This piece ends a drone's arm tube and turns in the body's hinge block. Datum: the tube's axis at the hinge; x out, y left, z up.

- Hinge jaws: 21 mm apart, with a 5 mm post at (0, 10). Bushes for it: 7 mm outside, 5 mm long, flange 10 × 1 mm.
- The block's back wall is at x = -5.7 and stops the open arm. After 128° of folding, the wall's corner (-5.7, 16) must stop it again.
- Lock pin at (0, -10): 6.97 mm body with its top at z = -2 when locked, 3.97 mm stem upward, 4 mm of lift. Its spring is 5.5 mm across and 10 mm long when locked. The pin needs oiling.
- Tube: 17 mm square inside, starting at x = 10, with a 3.2 mm hole underneath at x = 30.5.
- One 2.3 mm motor lead, in a 2.9 mm sleeve, goes through into the tube.
- Landing moment 36 N m at the hinge.
- 600 a year.

Everything meets here within a 20 mm high piece, with walls down to 2 mm round the bores, so it is milled from 7075-T6 and anodised.

Outward, a spigot 16.6 mm square and 25 mm long leaves 0.2 mm a side for epoxy in the tube. An M3 thread underneath backs up the bond. At the spigot's root the landing gives less than 50 MPa.

Inward are two lugs. The pivot lug is bored 7 mm for the pressed bushes, whose flanges sit in recesses and stand 20.9 mm across: 0.1 mm of play in the jaws. The lock lug has a stepped bore: 7 mm for the pin up to z = 2, which stops its lift at 4 mm, then 6 mm for the spring and 4 mm for the stem. Two countersunk holes in its side let oil in.

The lock lug runs back square to x = -5.7 as the open stop. The body's left side, at y = 10.8, meets the wall's corner when folded. A rounded gap between the lugs and an 8 mm bore pass the lead.

The part in CadQuery (millimetres):

```python
"""Knuckle left."""

import math
import cadquery as cq

LEAD_IN = 0.3
TUBE = 20
TUBE_START = 10
FRONT_FOLD = 128
BLOCK_W = 32
BLOCK_WALL = 5.7
JAW_GAP = 21
PIVOT_SIDE = 10
JAW_R = BLOCK_W / 2 - PIVOT_SIDE
LUG_R, LUG_FILLET, KNUCKLE_H = 5.5, 2.6, 20
KNUCKLE_SIDE = PIVOT_SIDE + BLOCK_WALL * math.sin(math.radians(FRONT_FOLD)) + JAW_R * math.cos(math.radians(FRONT_FOLD))  # meets the wall's corner when folded
BUSH_D = 7
BUSH_FLANGE_T = 1
BUSH_SEAT_D = 11.4
END_PLAY = 0.1
BUSH_SEAT_Z = (JAW_GAP - END_PLAY) / 2 - BUSH_FLANGE_T
SPIGOT, SPIGOT_L, SPIGOT_EDGE, ROOT_SCREW = 16.6, 25, 1, 30.5
WIRE_BORE = 8
WIRE_BORE_Z = 1
WIRE_SINK = 9.8
LOCK_BORE = 7
LOCK_L = 7
LOCK_TRAVEL = 4
NOSE_L = 4.5
NOSE_DEEP = 3
NOSE_Z = -JAW_GAP / 2 - NOSE_DEEP
SPRING_Z = NOSE_Z + NOSE_L + LOCK_L
STEM_BORE = 4
SPRING_FITTED = 10
SPRING_BORE = 6
OIL_HOLE_D, OIL_SINK, OIL_HOLE_ZS = 2, 4, (5, -5)


def knuckle_outline():
    notch = PIVOT_SIDE - LUG_R
    notch_x = LUG_FILLET + 0.01
    # centres of the fillets between the lugs and the body, measured from the lugs
    reach = LUG_R + LUG_FILLET
    low_y = -TUBE / 2 + PIVOT_SIDE - LUG_FILLET
    low_x = math.sqrt(reach**2 - low_y**2)
    high_y = KNUCKLE_SIDE - PIVOT_SIDE + LUG_FILLET
    high_x = math.sqrt(reach**2 - high_y**2)
    k = LUG_R / reach
    return (
        cq.Workplane("XY")
        .moveTo(-BLOCK_WALL, -notch)  # stops on the block's wall when open
        .lineTo(-BLOCK_WALL, -PIVOT_SIDE - LUG_R)
        .lineTo(0, -PIVOT_SIDE - LUG_R)
        .tangentArcPoint((low_x * k, -PIVOT_SIDE + low_y * k), relative=False)
        .tangentArcPoint((low_x, -TUBE / 2), relative=False)
        .lineTo(TUBE_START, -TUBE / 2)
        .lineTo(TUBE_START, KNUCKLE_SIDE)
        .lineTo(high_x, KNUCKLE_SIDE)
        .tangentArcPoint((high_x * k, PIVOT_SIDE + high_y * k), relative=False)
        .tangentArcPoint((0, notch), relative=False)
        # the middle phase lead's room; it winds round the pivot's lug
        .lineTo(notch_x - LUG_FILLET, notch)
        .tangentArcPoint((notch_x, notch - LUG_FILLET), relative=False)
        .lineTo(notch_x, -notch + LUG_FILLET)
        .tangentArcPoint((notch_x - LUG_FILLET, -notch), relative=False)
        .close()
    )


def bore(y, profile):
    """A round cutter along Z at y, from its (radius, z) profile."""
    return (
        cq.Workplane("XZ", origin=(0, y, 0))
        .polyline(profile)
        .close()
        .revolve(360, (0, 0, 0), (0, 1, 0))
    )


def make_knuckle_left():
    top = KNUCKLE_H / 2
    knuckle = knuckle_outline().extrude(top, both=True).edges("|Z and <X").fillet(2)

    spigot = (
        cq.Workplane("YZ", origin=(TUBE_START, 0, 0))
        .rect(SPIGOT, SPIGOT)  # 0.2 of epoxy a side in the tube
        .extrude(SPIGOT_L)
        .edges("|X")
        .fillet(SPIGOT_EDGE)
        .faces(">X")
        .chamfer(LEAD_IN)
    )
    knuckle = (
        knuckle.union(spigot)
        .copyWorkplane(cq.Workplane("YZ", origin=(TUBE_START + SPIGOT_L, 0, 0)))
        .pushPoints([(0, WIRE_BORE_Z)])
        .cskHole(WIRE_BORE, WIRE_SINK, 90, depth=TUBE_START + SPIGOT_L)
    )

    pivot = bore(PIVOT_SIDE, [
        (0, -BUSH_SEAT_Z - 2),
        (BUSH_SEAT_D / 2, -BUSH_SEAT_Z - 2),
        (BUSH_SEAT_D / 2, -BUSH_SEAT_Z),
        (BUSH_D / 2 + LEAD_IN, -BUSH_SEAT_Z),
        (BUSH_D / 2, -BUSH_SEAT_Z + LEAD_IN),
        (BUSH_D / 2, BUSH_SEAT_Z - LEAD_IN),
        (BUSH_D / 2 + LEAD_IN, BUSH_SEAT_Z),
        (BUSH_SEAT_D / 2, BUSH_SEAT_Z),
        (BUSH_SEAT_D / 2, BUSH_SEAT_Z + 2),
        (0, BUSH_SEAT_Z + 2),
    ])
    # lock pin, spring, stem
    lock = bore(-PIVOT_SIDE, [
        (0, -top),
        (LOCK_BORE / 2 + LEAD_IN, -top),
        (LOCK_BORE / 2, -top + LEAD_IN),
        (LOCK_BORE / 2, SPRING_Z + LOCK_TRAVEL),
        (SPRING_BORE / 2, SPRING_Z + LOCK_TRAVEL),
        (SPRING_BORE / 2, SPRING_Z + SPRING_FITTED),
        (STEM_BORE / 2, SPRING_Z + SPRING_FITTED),
        (STEM_BORE / 2, top),
        (0, top),
    ])
    knuckle = (
        knuckle.cut(pivot)
        .cut(lock)
        .copyWorkplane(cq.Workplane("XZ", origin=(0, -PIVOT_SIDE - LUG_R, 0)))
        .pushPoints([(0, z) for z in OIL_HOLE_ZS])
        .cskHole(OIL_HOLE_D, OIL_SINK, 90, depth=LUG_R)  # the lock is oiled here
    )

    root_screw = cq.Workplane("XY", origin=(ROOT_SCREW, 0, 0)).circle(1.5).extrude(-top)
    return knuckle.cut(root_screw)


result = make_knuckle_left()
```
